While a hand bender wraps a tube round its die, the tube's tail tries to swing outward. This part holds it. Datum: the axis of its bolt, and the die's flat face on which it lies.

- Bolt: M14 with a 21 mm hexagon head, square to the face. The hook must be at least 13 mm thick, or the bolt's plain shank runs into the die's thread.
- Tube: 25 mm outside diameter, parallel to the bolt and 46 mm from it. It is pushed through by hand before each bend.
- Load: the tube pulls directly away from the bolt with up to 20 kN, and tilts by a few degrees as it does so.
- It should mark the tube as little as possible.
- 3,000 a year.

The pull runs straight from tube to bolt, so a flat link with a ring at one end is enough. It is laser-cut from 15 mm 42CrMo4 plate.

The tube's hole is 26 mm, in a ring of 21 mm radius, which leaves 8 mm of steel all round. Mean tension beside the hole is about 87 MPa, but bending of the ring matters more. Taken as a thin ring with a point load, its crown sees 0.32 x 20 kN x 17 mm = 109 N m, or some 700 MPa. That is why the hook is quenched and tempered to 38 HRC.

Both mouths of the hole are rounded to 3 mm: one leads the tube in, and the other bears on it without a sharp corner. The outer edges have a 1.5 mm radius for the hands. The bolt's hole is 14.5 mm, in an end of 16 mm radius. Even so, the heaviest tube will be marked.

Both mouths of the bolt's hole have a 1 mm chamfer, which opens them to 16.5 mm. The fillet under an M14 head can be 15.7 mm across, so at the sharp edge of a 14.5 mm hole the head would rest on that fillet and not on its face. With both mouths chamfered, the hook can go on either way round.

The model, in OpenSCAD:

```openscad
// Hook.

$fn = 96;

TUBE_D = 25;  // the die's groove and the hook take round tube of 25 mm outside diameter (EN 10305)
GROOVE_R = TUBE_D / 2 + 0.5;
BEND_R = 97;
HOOK_BOLT_Y = 64;
HOOK_T = 15;
HOOK_R = 21;
HOOK_TAIL_R = 16;
HOOK_EDGE_R = 1.5;
HOOK_BOLT_HOLE = 14.5;
HOOK_HOLE = 26;
HOOK_MOUTH_R = 3;  // one mouth leads the tube in, the other bears it
HOOK_BOLT_CHAMFER = 1;  // clears the fillet under the bolt's head, whichever way round the hook is
HOOK_SPAN = BEND_R + GROOVE_R - HOOK_BOLT_Y;  // the hole is in line with the groove

eps = 0.01;

// Disc with both rims rounded.
module rounded_disc(r) {
    rotate_extrude()
        hull() {
            square([r - HOOK_EDGE_R, HOOK_T]);
            for (z = [HOOK_EDGE_R, HOOK_T - HOOK_EDGE_R])
                translate([r - HOOK_EDGE_R, z])
                    circle(r = HOOK_EDGE_R);
        }
}

// Round both ends, with the bolt at the origin.
module hook_body() {
    hull() {
        rounded_disc(HOOK_TAIL_R);
        translate([HOOK_SPAN, 0, 0])
            rounded_disc(HOOK_R);
    }
}

// Cutter for the tube's hole, with a rounded mouth at each face.
module tube_hole() {
    mouth = HOOK_HOLE / 2 + HOOK_MOUTH_R;
    rotate_extrude()
        difference() {
            translate([0, -eps])
                square([mouth, HOOK_T + 2 * eps]);
            hull()
                for (z = [HOOK_MOUTH_R, HOOK_T - HOOK_MOUTH_R])
                    translate([mouth, z])
                        circle(r = HOOK_MOUTH_R);
        }
}

// Cutter for the bolt's hole, chamfered at each face.
module bolt_hole() {
    r = HOOK_BOLT_HOLE / 2;
    c = HOOK_BOLT_CHAMFER;
    rotate_extrude()
        polygon([
            [0, -eps],
            [r + c + eps, -eps],
            [r, c],
            [r, HOOK_T - c],
            [r + c + eps, HOOK_T + eps],
            [0, HOOK_T + eps]
        ]);
}

difference() {
    hook_body();
    translate([HOOK_SPAN, 0, 0])
        tube_hole();
    bolt_hole();
}
```
